A thumb releases the sprung lid of a bench centrifuge with this catch, which must last 25,000 openings at 4 to 40 °C; 30,000 a year. Measured from its pivot axis, it turns in 3.2 mm bearings 10 to 12 mm each side of the middle, in a pocket 19.4 mm wide; its rear wall, 5.6 mm behind and open underneath up to 10.3 mm above, and a ledge in front, 3.1 mm above, limit its swing to 10 degrees, and a coil spring 4.0 mm inside presses down with 4.1 N, 13.5 mm behind and 1.3 mm above. The shut lid's 17 mm wide lip has its top 17.1 mm above and its front edge 0.4 mm in front, pulls up with about 10 N, and has 6 mm free above it, 1.9 mm deep; the closing lip must push the catch aside, and the thumb, 9 mm in front, may need at most 15 N.

The thumb presses down in front of the pivot, and the hook has to tip forward off the lip. That makes a lever with a thumb ledge in front, an upright hook above and a tail behind with a 3.4 mm peg for the spring. At the thumb the spring is felt as 4.1 × 13.5 / 9 ≈ 6 N, which leaves 9 N for friction.

The hook overlaps the lip by 1.3 mm and is clear after about 4.3 degrees. It bears within 0.9 mm of the pivot line, so the lid's 10 N turns it with at most 9 N mm, against 55 N mm from the spring. A ramp 38 degrees off upright lets the closing lip tip it.

Injection-moulded ABS is strong enough: 15 N at 7.9 mm bends the 18.6 x 2.1 mm stem with about 9 MPa. With the mould parted on the middle plane, trunnions and hook need no slide.

The part in CadQuery (millimetres):

```python
"""Latch. Its pivot axis runs along y at x = 75, z = 24.7; x points to the front, z up."""

import math
import cadquery as cq

DRAFT = 1
FINE_DRAFT = 0.6
POCKET_X = 69.5
FRONT_NOTCH_Z = 40.3
LIP_X, LIP_Z, HOOK, HOOK_PLAY = 75.4, 41.8, 1.3, 0.4
THUMB_X, THUMB_Z = 85.5, 29.2
PIVOT_X = 75
PIVOT_Z = 24.7
LATCH_HALF = 9.3
TRUNNION_D = 3
TRUNNION_Y = 12.2
SPRING_X = 61.5
SPRING_Z = 26


def peg(x, y, z, d, height, draft=DRAFT):
    """A drafted round of diameter d at its free end, standing up (or hanging down) from z."""
    root = d / 2 + abs(height) * math.tan(math.radians(draft))
    return cq.Solid.makeCone(root, d / 2, abs(height), cq.Vector(x, y, z), cq.Vector(0, 0, height))


hook_z, tail_z, web_x = LIP_Z + HOOK_PLAY, SPRING_Z - 2.2, POCKET_X - 0.14

face = (
    cq.Sketch()
    .polygon([(70, 28), (87, 28), (87, 32.2), (81.6, 33.2), (77, 47), (70, 47), (70, 28)])
    .vertices(cq.selectors.NearestToPointSelector((81.6, 33.2, 0)))
    .fillet(2.5)
)
front = (
    cq.Workplane("YZ", origin=(70, 0, 0))
    .polyline([(-9.3, 44.8), (-13, 34), (-13.2, 28), (13.2, 28), (13, 34), (9.3, 44.8)])
    .threePointArc((0, 46), (-9.3, 44.8))
    .close()
    .extrude(20)
    .edges("|X")
    .edges(">Z")
    .fillet(1.5)
)
plate = (
    cq.Workplane("XZ")  # the back with its hook
    .polyline([(78, THUMB_Z), (88, THUMB_Z), (88, 47), (LIP_X + 1.9, 47), (LIP_X - HOOK, hook_z + 0.7), (LIP_X - HOOK, hook_z),
               (LIP_X + 0.4, hook_z), (LIP_X + 1, FRONT_NOTCH_Z - 0.5), (78.2, 34)])
    .close()
    .extrude(14, taper=FINE_DRAFT)
    .mirror("XZ", union=True)
    .intersect(cq.Workplane("XZ").placeSketch(face).revolve(360, (0, 0, 0), (0, 1, 0)))
    .intersect(front)
    .intersect(cq.Workplane("XY", origin=(THUMB_X - 32, 0, 28)).circle(32).extrude(20))
)

web = (
    cq.Workplane("XZ")  # web, which rests on the pocket's back
    .polyline([(web_x, 25), (PIVOT_X + 1, 25), (79, 33), (77.5, 38), (web_x, 38)])
    .close()
    .extrude(0.8)
)
trunnion = cq.Solid.makeCone(
    TRUNNION_D / 2 + 0.12, TRUNNION_D / 2, TRUNNION_Y, cq.Vector(PIVOT_X, 0, PIVOT_Z), cq.Vector(0, -1, 0)
)
latch = (
    cq.Workplane("XZ")  # stem and tail
    .polyline([(SPRING_X - 3.5, tail_z), (PIVOT_X + 1.5, tail_z), (PIVOT_X + 1.9, 28.3), (79.5, 29.8), (79.5, 33),
               (78.2, 33), (PIVOT_X - 0.3, 29), (PIVOT_X - 1, SPRING_Z), (SPRING_X - 3.5, SPRING_Z)])
    .close()
    .extrude(LATCH_HALF, taper=FINE_DRAFT)
    .union(web)
    .union(cq.Workplane(obj=trunnion))
    .mirror("XZ", union=True)
    .union(plate)
    .union(cq.Workplane(obj=peg(SPRING_X, 0, SPRING_Z - 0.2, 3.4, 2.7)))
)

result = latch
```
